This latch holds down the front of a pool robot's lid, opens by a finger's push rearward and snaps shut by itself. From the middle of the fixed lip's edge, with heights from its underside 2 mm ahead of that edge, the lid offers two 6.6 mm guide posts 12.4 mm behind and 33 mm to each side, with 3.2 mm of room between 16 and 19.2 mm up; a spring seat 19 mm behind and 22 mm up; and a rounded window 51 mm wide from 13 mm ahead to 14 mm behind, in a skin that rises from about 25 to 48 mm. An open-topped box, 82 mm wide, reaches 6.3 mm ahead at 16 mm up and must be covered against the pump's suction. Its front wall dips 2.75 mm over the middle 60 mm. The fixed lip's underside climbs 13.5° toward the rear, and behind its edge lies an opening for hooks, 66 mm wide, 17 mm from front to rear and 9 mm deep. Someone may lift the robot by its lid, 150 N. Chlorinated water; 20,000 a year.

One acetal moulding does the guiding, hooking, pushing and covering. Acetal slides on the posts without grease and lets the hooks flex.

A 2.8 mm plate, 81 mm wide, lies over the box and slides on the posts in two slots, which allow 3.5 mm. Under it an apron ends in two hooks. Each barb reaches 2.15 mm under the lip, so full travel frees it by more than 1 mm. The barbs' undersides slope, so pressing the lid down drives the latch back.

At 150 N each hook carries 75 N at its barb's tip, where the sloping lip bears first, 4.15 mm off the middle of its 2.6 × 8.6 mm leg. That makes some 35 MPa before I count the rib behind each leg. The slope also turns 0.24 of the pull, 36 N, into a push toward open. Only friction and the light spring resist it, and with a friction coefficient under about 0.12 at lip and posts the wet latch would let go. Before this is made, the fixed lip needs a level land over each barb, 8 mm wide, that thickens its edge by 0.6 mm. The push pad stands in the window with room to slide, 2.5 mm proud of the lid, and is hollow from below with 2 mm walls. Two small ribs on the plate hold the return spring sideways.

The plate's own lip hangs into the dip in the box's front wall. It is 58 mm wide, which leaves 1 mm of play at each end. A 44 mm lip would let the mould reach the barbs from the front, past its ends, but would leave a gap of 8 × 3 mm open to the pump's suction at each end. So a slide from each side of the mould forms the barbs' upper faces, behind the lip. The model below still lacks the fixed lip's level lands.

CAD program (CadQuery, mm):

```python
"""Lid latch, in its place with the lid shut. y runs to the rear and z up; the fixed lip's edge lies at y = 3.1, and the brief's heights count from z = 212.8."""

import math
import cadquery as cq

DRAFT = math.tan(math.radians(0.8))
THIN_BLEND = 1.2
BAFFLE_GAP = 0.25  # between the plate's lip and the dip in the box's front wall
LATCH_BOX_X, LATCH_BOX_Y, LATCH_BOX_DIP, CATCH_Y, BARB_Z = 41, (-3.1, -1.4), 226, 3, 212.3
LID = [
    (-67, [(0, 190), (30, 190), (60, 190), (90, 190), (105, 190), (114, 186), (116, 178)]),
    (-65, [(0, 208), (35, 208), (70, 208), (100, 208), (115, 208), (124, 203), (126, 185)]),
    (-46, [(0, 214), (35, 214), (70, 214), (105, 214), (128, 213), (144, 207), (146, 185)]),
    (-21, [(0, 219), (35, 218), (70, 218), (108, 218), (138, 218), (157, 211), (160, 185)]),
    (-7, [(0, 242), (35, 237), (70, 225), (108, 227), (141, 227), (161, 215), (164, 185)]),
    (13, [(0, 261), (35, 258), (70, 251), (110, 248), (143, 243), (163, 227), (165, 185)]),
    (55, [(0, 267), (35, 266), (70, 264), (110, 261), (144, 255), (164, 237), (166, 185)]),
    (130, [(0, 270), (35, 270), (70, 269), (110, 266), (143, 261), (161, 244), (164, 190)]),
    (210, [(0, 270), (35, 270), (68, 269), (105, 267), (135, 262), (153, 248), (156, 195)]),
    (290, [(0, 269), (33, 269), (63, 268), (96, 265), (124, 261), (141, 249), (145, 200)]),
    (340, [(0, 263), (30, 263), (58, 262), (88, 260), (115, 256), (133, 246), (136, 205)]),
    (357, [(0, 251), (30, 251), (56, 250), (84, 249), (109, 247), (126, 240), (129, 205)]),
    (360, [(0, 222), (30, 222), (54, 222), (80, 222), (102, 221), (116, 217), (119, 200)]),
]
PAD_PLAN, PAD_PROUD = [(0, -13, 14), (33, 13, 6), (-33, 13, 6)], 2.5
LATCH_Z = 229
LATCH_T = 2.8
LATCH_TRAVEL = 3.5
LATCH_SCREW = (33, 15.5)
LATCH_SPRING_Y = 13
X, Y, Z = cq.Vector(1, 0, 0), cq.Vector(0, 1, 0), cq.Vector(0, 0, 1)


def outline(corners, inset, z):
    """A closed outline through rounded corners (x, y, radius), anticlockwise and convex, drawn in by inset."""
    spots = [cq.Vector(x, y, z) for x, y, _ in corners]
    turns = []
    for k, corner in enumerate(corners):
        a = (spots[k] - spots[k - 1]).normalized()
        b = (spots[(k + 1) % len(spots)] - spots[k]).normalized()
        bend = math.atan2(a.cross(b).z, a.dot(b))
        tip = spots[k] + Z.cross(a + b) * (inset / (1 + a.dot(b)))
        r = corner[2] - inset
        run = r * math.tan(bend / 2)
        turns.append((tip - a * run, tip + (b - a).normalized() * (r / math.cos(bend / 2) - r), tip + b * run))
    edges = []
    for turn, following in zip(turns, turns[1:] + turns[:1]):
        edges.append(cq.Edge.makeThreePointArc(*turn))
        edges.append(cq.Edge.makeLine(turn[-1], following[0]))
    return cq.Wire.assembleEdges(edges)


def flared(x0, x1, y0, y1, z0, z1, growth):
    """A block that grows by so much on every side from z0 to z1."""
    return (
        cq.Workplane("XY", origin=((x0 + x1) / 2, (y0 + y1) / 2, z0))
        .rect(x1 - x0, y1 - y0)
        .workplane(offset=z1 - z0)
        .rect(x1 - x0 + 2 * growth, y1 - y0 + 2 * growth)
        .loft(ruled=True)
    )


def rib(x0, x1, y0, y1, tip, root):
    """A drafted rib that has its outline at the tip and grows toward the root."""
    return flared(x0, x1, y0, y1, tip, root, DRAFT * abs(root - tip))


def flipped(p):
    return cq.Vector(-p.x, p.y, p.z)


def finer(points, ends):
    """One step of cubic subdivision; ends are the points that would lie before the first and after the last."""
    p = [ends[0], *points, ends[1]]
    return [q for k in range(1, len(p) - 1) for q in ((p[k - 1] + p[k] * 6 + p[k + 1]) / 8, (p[k] + p[k + 1]) / 2)][:-1]


def fair_half(half):
    """A cubic spline from the plane x = 0 back to it, square to it at both ends, from its control points."""
    p = [flipped(half[1]), *half, flipped(half[-2])]
    knots = [(p[k - 1] + p[k] * 4 + p[k + 1]) / 6 for k in range(1, len(p) - 1)]
    tangents = [X * half[1].x, X * -half[-2].x]
    return cq.Edge.makeSpline(knots, tangents=tangents, parameters=[float(k) for k in range(len(knots))], scale=False)


def fair_ring(half):
    """A closed cubic spline, symmetric about x = 0, from the control points of its right half."""
    return cq.Wire.assembleEdges([fair_half(half), fair_half([flipped(q) for q in reversed(half)])])


def sculpt(net, inset, axis):
    """A smooth symmetric body lofted through a net of control points, drawn in by inset; its end rings lie square to axis."""
    rings = [[cq.Vector(*p) for p in ring] for ring in net]
    columns = list(zip(*[finer(r, (flipped(r[1]), flipped(r[-2]))) for r in rings]))
    for _ in range(2):
        columns = [finer(c, (c[0] * 2 - c[1], c[-1] * 2 - c[-2])) for c in columns]
    rings = [[flipped(r[1]), *r, flipped(r[-2])] for r in zip(*columns)]
    last = len(rings) - 1

    def unit(a, b):
        return (b - a).normalized() if (b - a).Length else cq.Vector()

    def normal(i, k):
        around = unit(rings[i][k - 1], rings[i][k]) + unit(rings[i][k], rings[i][k + 1])
        along = unit(rings[max(i - 1, 0)][k], rings[i][k]) + unit(rings[i][k], rings[min(i + 1, last)][k])
        return around.cross(along).normalized()

    inward = -inset * math.copysign(1, normal(last // 3, len(columns) // 2).x)
    onward = axis * (inset * math.copysign(1, (rings[-1][1] - rings[0][1]).dot(axis)))
    wires = []
    for i, ring in enumerate(rings):
        moves = [normal(i, k) * inward for k in range(1, len(ring) - 1)]
        if i in (0, last):
            moves = [m - axis * m.dot(axis) + onward * (1 if i == 0 else -1) for m in moves]
        wires.append(fair_ring([p + m for p, m in zip(ring[1:], moves)]))
    return cq.Solid.makeLoft(wires)


def dome(inset):
    return sculpt([[(x, y, z) for x, z in [*half, (half[-1][0], 160), (0, 160)]] for y, half in LID], inset, Y)


def latch_pad(inset):
    z0 = LATCH_Z - 2 * (inset > 0)
    column = cq.Solid.makeLoft([outline(PAD_PLAN, inset, z0), outline(PAD_PLAN, inset + 0.9, 275)], True)
    return cq.Workplane(obj=column).intersect(cq.Workplane(obj=dome(inset - PAD_PROUD)))


def room_corner(edge):
    """Whether an edge of a room in the pad is to be rounded: not at its floor or front, nor where its faces run on smoothly."""
    p = edge.Center()
    smooth = abs(p.x) < 0.1 or (edge.geomType() == "LINE" and p.y > 10)
    return p.z > LATCH_Z and p.y > LATCH_BOX_Y[0] - 0.5 and not smooth


def latch_hollow():
    walls = [(CATCH_Y + 0.55, CATCH_Y + 3.75), LATCH_BOX_Y]
    rooms = latch_pad(2)
    for y0, y1 in walls:
        rooms = rooms.cut(flared(-40, 40, y0, y1, LATCH_Z - 2, 275, 0.45))
    return [cq.Workplane(obj=room).edges().filter(room_corner).fillet(0.6) for room in rooms.solids().vals()]


top = LATCH_Z + LATCH_T
x, y = LATCH_SCREW

# Its plate and lip cover the box against the pump's suction.
latch = (
    cq.Workplane("XY", origin=(0, LATCH_BOX_Y[0], LATCH_Z))
    .box(2 * (LATCH_BOX_X - 0.5), 24 - LATCH_BOX_Y[0], LATCH_T, centered=(True, False, False))
    .edges("|Z")
    .fillet(1)
)

# The arched apron with a hook at each end.
latch = (
    latch.union(rib(-29.5, 29.5, CATCH_Y + 0.9, CATCH_Y + 3.4, 208, LATCH_Z))
    .edges("|X")
    .edges(cq.selectors.BoxSelector((-30, CATCH_Y, LATCH_Z - 0.1), (30, CATCH_Y + 4, LATCH_Z + 0.1)))
    .fillet(THIN_BLEND)
)

# The lip fills the dip but for 1 mm at each end; slides from both sides form the barbs behind it.
lip_z = LATCH_BOX_DIP + BAFFLE_GAP
lip = cq.Workplane("XY", origin=(0, LATCH_BOX_Y[0], lip_z)).box(
    58, LATCH_BOX_Y[1] - LATCH_BOX_Y[0], LATCH_Z - lip_z, centered=(True, False, False)
)
arch = (
    cq.Workplane("XZ")
    .polyline([(22, 200), (20, 223), (-20, 223), (-22, 200)])
    .close()
    .extrude(-12)
    .edges("|Y and >Z")
    .fillet(12)
)
barbs = (
    cq.Workplane("YZ", origin=(22.5, 0, 0))
    .polyline([
        (CATCH_Y + 1.5, 208),
        (CATCH_Y + 1.5, BARB_Z),
        (CATCH_Y - 2, BARB_Z),
        (CATCH_Y - 2, BARB_Z - 0.8),
        (CATCH_Y + 1, 208),
    ])
    .close()
    .extrude(6.5)
    .mirror("YZ", union=True)
)
hook_ribs = rib(26.5, 28.5, CATCH_Y + 2, CATCH_Y + 7, 210, LATCH_Z).mirror("YZ", union=True)
spring_ribs = rib(3.4, 5, LATCH_SPRING_Y - 1, 18, top + 6, top).mirror("YZ", union=True)
latch = latch.union(lip).union(latch_pad(0)).cut(arch).union(barbs).union(hook_ribs).union(spring_ribs)

# The foot of the pad on the plate, but for the short piece between the spring's ribs.
latch = (
    latch.edges(cq.selectors.BoxSelector((-34, -3, top - 0.1), (34, 14, top + 0.1)))
    .filter(lambda e: e.Length() > 8)
    .fillet(THIN_BLEND)
)
for room in latch_hollow():
    latch = latch.cut(room)

slots = (
    cq.Workplane("XY", origin=(0, 0, LATCH_Z))
    .pushPoints([(s * x, y - LATCH_TRAVEL / 2) for s in (1, -1)])
    .slot2D(6.6 + LATCH_TRAVEL + 0.02, 7, 90)
    .extrude(LATCH_T)
)
result = latch.cut(slots)
```
